This cover closes one end of an electric hoist, holds its motor drive and cools it without a fan. Measure back from the chain line, up from the motor axis and out from the housing's end face. That face is 295 × 152 mm, with a recess 11 mm deep for location. M5 threads lie at (-33, 42) and (-33, -60), 9 mm out, and at (125, 41) and (125, -66), level with the face. Inside go a 218 × 91 mm power board, a 95 × 91 mm control board 30 mm nearer the housing, and a power module centred at (36, -14) with screws 52 mm apart, which sheds about 25 W. Gear parts reach 25 mm out of the housing. A 40 × 22 mm status display, with a bezel of 43.6 × 25.6 mm, must be readable from below. An earth wire ends under an M4 screw at (93, -62), 33 mm out. Stay within 300 × 160 mm and 120 mm out. Oil mist must stay outside; 2,000 a year.

The cover must be heat sink, board carrier and lid in one, so it is die-cast in A380, which forms fins and bosses without machining. The walls are 3 to 3.5 mm thick. Where the cover flares out to its flange, the cavity widens with it and leaves a wall of about 3.5 mm. A straight cavity would leave the front and top nearly 10 mm thick there, and such metal sets last and shrinks into pores. Fins at 9 mm pitch run round front and back, where they thin from 4.6 mm toward the end, and over the end, where they are 3.1 mm thick at the root. The module sits on a milled pad 3 mm high. Outside, behind it, a plain label field adds another 3 mm of metal, which spreads the heat toward the fins.

A lip enters the housing's recess by 3 mm with 0.2 mm play and locates the cover. The joint face stops 1 mm short of the housing, leaving a gap for a foam seal. The long screws run through sockets of 8.1 mm for spacer tubes; the tubes take the clamping force and set that gap. The display window is milled through the underside. Only joint, lip, pads, window and holes are cut.

The part in CadQuery (millimetres):

```python
"""Drive cover. x and y start at the chain line, z at the motor axis; the housing's end face is at x = -98, and out is toward -x."""

import math
import cadquery as cq

PX = (1, 0, 0)
NX = (-1, 0, 0)
PY = (0, 1, 0)
PZ = (0, 0, 1)
STOCK = 0.5
LEAD_IN = 0.5
PITCH = {3: 0.5, 4: 0.7, 5: 0.8, 6: 1, 8: 1, 10: 1, 12: 1.75, 36: 1.5}
CLEARANCE = {3: 3.4, 4: 4.5, 5: 5.5, 6: 6.6}


def on_x(x, spots):
    return [(x, y, z) for y, z in spots]


def oblong(u0, u1, v0, v1, radius=0):
    return [(u0, v0, radius), (u1, v0, radius), (u1, v1, radius), (u0, v1, radius)]


def square(size, radius=0):
    return oblong(-size / 2, size / 2, -size / 2, size / 2, radius)


def slope(angle):
    return math.tan(math.radians(angle))


X_FACE = -98
FRONT = -121
REAR = 95
BACK = 150
BULGE = -146
TOP = 70
FLOOR = -82
SKIRT = -97
KNEE_Y = 30
FLOOR_RISE = 4


def underside(y, wall=0):
    return FLOOR + wall + max(KNEE_Y - y, 0) * slope(FLOOR_RISE)


REAR_SECTION = [(REAR, FLOOR, 0), (BACK, FLOOR + 1, 7), (BACK, TOP - 1, 20), (REAR, TOP, 0)]
FRONT_SECTION = [(FRONT, TOP, 12), (FRONT, 34, 0), (BULGE, underside(BULGE), 5), (KNEE_Y, FLOOR, 0)]
END_SECTION = FRONT_SECTION + REAR_SECTION
RECESS = [(-118, 67, 9), (-118, 34, 20), (-142, underside(-142, 3), 7), (KNEE_Y, FLOOR + 3, 40), (86, FLOOR + 3, 7), (86, 67, 7)]  # takes the gear cover
COVER_SCREWS_FRONT, COVER_SCREWS_REAR = [(-33, 42), (-33, -60)], [(125, 41), (125, -66)]
COVER_EARTH = (93, -62)
X_EARTH = -131
LUG_TOP = 97
X_TIP, X_END, X_FINS, X_FLARE, X_FLANGE, X_JOINT, COVER_WALL = -205, -199, -156, -112, -102.5, -99, 3.5
COVER_SECTION = [(-108, 53, 30), (-108, -68, 12), (141, -79, 12), (141, 53, 14)]
FLARE_SECTION = [(-117, 62, 30), (-117, -68, 12), (145, -79.5, 12), (145, 62, 18)]
FINNED_SECTION = [(-102, 50.5, 28), (-102, -66, 10), (135, -76.5, 10), (135, 50.5, 12)]
FINS, FIN_PITCH, FIN_TOP, FIN_ROOT = 13, 9, 44, 4.6
LABEL = oblong(-58, 90, -33, 4, 2)
X_FLOOR = X_END + COVER_WALL
STATUS_AT, STATUS_SIZE = (-130, -58), (40, 22)
X_LIP, LIP_PLAY, LIP_WALL = X_FACE + 3, 0.2, 2.3  # its pilot in the housing's recess
COVER_TUBE, TUBE_FRONT, TUBE_REAR, X_SOCKETS = (8, 5.3), 85, 95, -187  # tubes that guide its screws and set the gasket's gap
X_STUDS = -107
X_DRIVE = -184
DRIVE_SCREWS, STANDOFFS = [(115, 30), (115, -48), (22, 25), (76, -48)], [(-88, -48), (-88, 24), (-16, -48), (-16, 9)]
MODULE_AT = (36, -14)
MODULE_SIZE = (44, 26)
MODULE_PITCH = 52
MODULE_PAD = 3
MODULE_SCREWS = [(MODULE_AT[0] + s * MODULE_PITCH / 2, MODULE_AT[1]) for s in (-1, 1)]


def corner_arc(before, corner, after):
    """Start, middle and end of the arc that rounds a corner (u, v, radius)."""
    at = cq.Vector(corner[0], corner[1])
    if not corner[2]:
        return at, None, at
    a = (cq.Vector(before[0], before[1]) - at).normalized()
    b = (cq.Vector(after[0], after[1]) - at).normalized()
    half = math.acos(a.dot(b)) / 2
    reach = corner[2] / math.tan(half)
    return at + a * reach, at + (a + b).normalized() * (corner[2] / math.sin(half) - corner[2]), at + b * reach


def neighbours(corners):
    """Each corner between the one before and the one after, counter-clockwise."""
    if sum(a[0] * b[1] - a[1] * b[0] for a, b in zip(corners, corners[1:] + corners[:1])) < 0:
        corners = corners[::-1]
    return zip(corners[-1:] + corners[:-1], corners, corners[1:] + corners[:1])


def outline(corners, plane="XY", origin=(0, 0, 0)):
    """A closed wire through corners (u, v, radius)."""
    arcs = [corner_arc(*three) for three in neighbours(corners)]
    line = cq.Workplane(plane, origin=origin).moveTo(arcs[0][0].x, arcs[0][0].y)
    for k, (start, middle, end) in enumerate(arcs):
        if k:
            line = line.lineTo(start.x, start.y)
        if middle is not None:
            line = line.threePointArc((middle.x, middle.y), (end.x, end.y))
    return line.close()


def inset(corners, wall):
    """The same outline, a wall further in."""
    result = []
    for before, corner, after in neighbours(corners):
        at = cq.Vector(corner[0], corner[1])
        a = (at - cq.Vector(before[0], before[1])).normalized()
        b = (cq.Vector(after[0], after[1]) - at).normalized()
        moved = at + cq.Vector(-a.y - b.y, a.x + b.x) * (wall / (1 + a.dot(b)))
        result.append((moved.x, moved.y, corner[2] and max(corner[2] - wall * math.copysign(1, a.cross(b).z), 1)))
    return result


def prism(axis, start, end, corners, draft=0):
    """An outline extruded along "X" (y, z), "Y" (x, z) or "Z" (x, y); draft narrows it toward the end."""
    along, u, v = (cq.Vector(w) for w in {"X": (PX, PY, PZ), "Y": (PY, PX, PZ), "Z": (PZ, PX, PY)}[axis])
    plane = cq.Plane(along * start, u, along * (end - start))
    flip = plane.yDir.dot(v)
    body = outline([(a, flip * b, r) for a, b, r in corners]).extrude(abs(end - start), taper=draft)
    return cq.Workplane(obj=body.solids().val().moved(cq.Location(plane)))


def loft(sections):
    """A ruled solid through outlines (x, corners)."""
    return cq.Workplane(obj=cq.Solid.makeLoft([outline(corners, "YZ", (x, 0, 0)).val() for x, corners in sections], True))


def bosses(points, way, d, height, draft=1.5):
    """Round bosses, or the pins that core holes: d across at the tip."""
    return cq.Workplane().newObject(
        [cq.Solid.makeCone(d / 2 + height * slope(draft), d / 2, height, cq.Vector(p), cq.Vector(way)) for p in points]
    )


def drilled(rows):
    """What rows of holes take away; under a blind thread the core hole runs on by three pitches."""
    cutters = []
    for way, points, d, depth, kind in rows:
        steps = [(d, depth)]
        if kind == "tap":
            steps.append((d - PITCH[d], depth + 3 * PITCH[d]))
        inward = cq.Vector(way) * -1
        cutters += [cq.Solid.makeCylinder(across / 2, deep, cq.Vector(point), inward) for point in points for across, deep in steps]
    return cq.Workplane().newObject(cutters)


def spaced(middle, count, pitch):
    return [middle + (k - (count - 1) / 2) * pitch for k in range(count)]


def leads(points, way, d, depth):
    """The pins that core the bosses of holes which are drilled out later."""
    return bosses(points, way, d, depth, 1)


# way (points out of the face), points, d, depth, kind: drill, flat, tap
DRIVE_COVER_HOLES = {
    "screws": (NX, on_x(X_END, COVER_SCREWS_FRONT + COVER_SCREWS_REAR), CLEARANCE[5], X_SOCKETS - X_END, "drill"),
    "front tube seats": (PX, on_x(X_SOCKETS, COVER_SCREWS_FRONT), COVER_TUBE[0] + 0.1, X_SOCKETS - X_STUDS + TUBE_FRONT, "flat"),
    "rear tube seats": (PX, on_x(X_SOCKETS, COVER_SCREWS_REAR), COVER_TUBE[0] + 0.1, X_SOCKETS - X_FACE + TUBE_REAR, "flat"),
    "board screws": (PX, on_x(X_DRIVE, DRIVE_SCREWS), 3, 7.5, "tap"),
    "standoffs": (PX, on_x(X_DRIVE, STANDOFFS), 3, 5.5, "tap"),
    "module screws": (PX, on_x(X_FLOOR + MODULE_PAD, MODULE_SCREWS), 3, 6, "tap"),
    "earth seat": (PX, on_x(X_EARTH + STOCK, [COVER_EARTH]), 10, STOCK, "flat"),
    "earth screw": (PX, on_x(X_EARTH, [COVER_EARTH]), 4, 10.5, "tap"),
}
MODULE_SEAT = oblong(*spaced(MODULE_AT[0], 2, MODULE_PITCH + 10), *spaced(MODULE_AT[1], 2, MODULE_SIZE[1] + 2), 3)
STATUS_WINDOW = oblong(*spaced(STATUS_AT[0], 2, STATUS_SIZE[0] + 2), *spaced(STATUS_AT[1], 2, STATUS_SIZE[1] + 2), 3.5)


def cover_fins():
    """Level fins that run over the cover's end and round its front and back."""
    fins = prism("X", X_FINS, X_TIP, inset(COVER_SECTION, 1.6), 1).faces("<X").edges().fillet(6)
    lean, levels = (X_FINS - X_TIP) * slope(1), [LUG_TOP, *(FIN_TOP - k * FIN_PITCH for k in range(FINS)), SKIRT]
    gaps = [(low + FIN_ROOT / 2, high - FIN_ROOT / 2) for high, low in zip(levels, levels[1:])]
    for low, high in gaps:
        fins = fins.cut(prism("Y", BULGE, BACK, [(X_FINS, low, 0), (X_FINS, high, 0), (X_TIP, high + lean, 0), (X_TIP, low - lean, 0)]))
    return fins


def drive_cover_casting():
    casting = (
        prism("X", X_JOINT + STOCK, X_FLANGE, END_SECTION, 2)
        .union(prism("X", X_JOINT + STOCK, X_LIP, inset(RECESS, LIP_PLAY - STOCK), 2))
        .cut(prism("X", X_LIP, X_JOINT + STOCK, inset(RECESS, LIP_PLAY + LIP_WALL), 3))
        .union(prism("X", X_FLANGE, X_FINS, COVER_SECTION, 1))
        .union(loft([(X_FLANGE, FLARE_SECTION), (X_FLARE, inset(COVER_SECTION, 1))]))
        .union(prism("X", X_FINS, X_END, FINNED_SECTION, 1))
        .union(cover_fins())
        .cut(prism("X", X_TIP, X_END, inset(LABEL, -0.5), 3))
        .union(prism("X", X_END, X_END - 3, inset(LABEL, -1), 3))
    )
    for y, z in COVER_SCREWS_FRONT + COVER_SCREWS_REAR:  # one or two fins break off round each screw
        gap = z + (FIN_TOP - z) % FIN_PITCH - FIN_PITCH / 2
        casting = casting.cut(prism("X", X_TIP, X_END, oblong(y - 6, y + 6, gap - FIN_PITCH, gap + FIN_PITCH), 3))
    # the cavity widens with the flare; square to the slope, the wall is about 3.5 thick
    flare = loft([(X_LIP, inset(FLARE_SECTION, 2.9)), (X_FLANGE + 2, inset(FLARE_SECTION, 3)), (X_FLARE + 2, inset(COVER_SECTION, 4))])
    return (
        casting.cut(prism("X", X_LIP, X_FINS + COVER_WALL, inset(COVER_SECTION, COVER_WALL), 1))
        .cut(flare)
        .cut(prism("X", X_FINS + COVER_WALL, X_FLOOR, inset(FINNED_SECTION, 3), 1))
        .union(bosses(on_x(X_FLOOR, DRIVE_SCREWS + STANDOFFS), PX, 7, X_DRIVE - X_FLOOR, 3))
        .union(bosses(on_x(X_FLOOR, COVER_SCREWS_FRONT + COVER_SCREWS_REAR), PX, 12, X_SOCKETS - X_FLOOR, 3))
        .cut(leads(on_x(X_SOCKETS, COVER_SCREWS_FRONT + COVER_SCREWS_REAR), NX, 4.2, X_SOCKETS - X_FLOOR + 1))
        .union(prism("X", X_FLOOR, X_FLOOR + MODULE_PAD + STOCK, MODULE_SEAT, 5))
        .union(bosses(on_x(X_FLOOR, [COVER_EARTH]), PX, 8, X_EARTH + STOCK - X_FLOOR, 0.7))
    )


milled = (
    prism("X", X_JOINT, X_LIP, inset(RECESS, LIP_PLAY))
    .faces(">X")
    .edges()
    .chamfer(LEAD_IN)
    .union(prism("X", X_TIP - 1, X_JOINT, square(400)))
)
cover = (
    drive_cover_casting()
    .intersect(milled)
    .cut(prism("Z", FLOOR, -63, STATUS_WINDOW))
    .cut(prism("X", X_FLOOR + MODULE_PAD, X_DRIVE, MODULE_SEAT))
    .cut(drilled(DRIVE_COVER_HOLES.values()))
)

result = cover
```
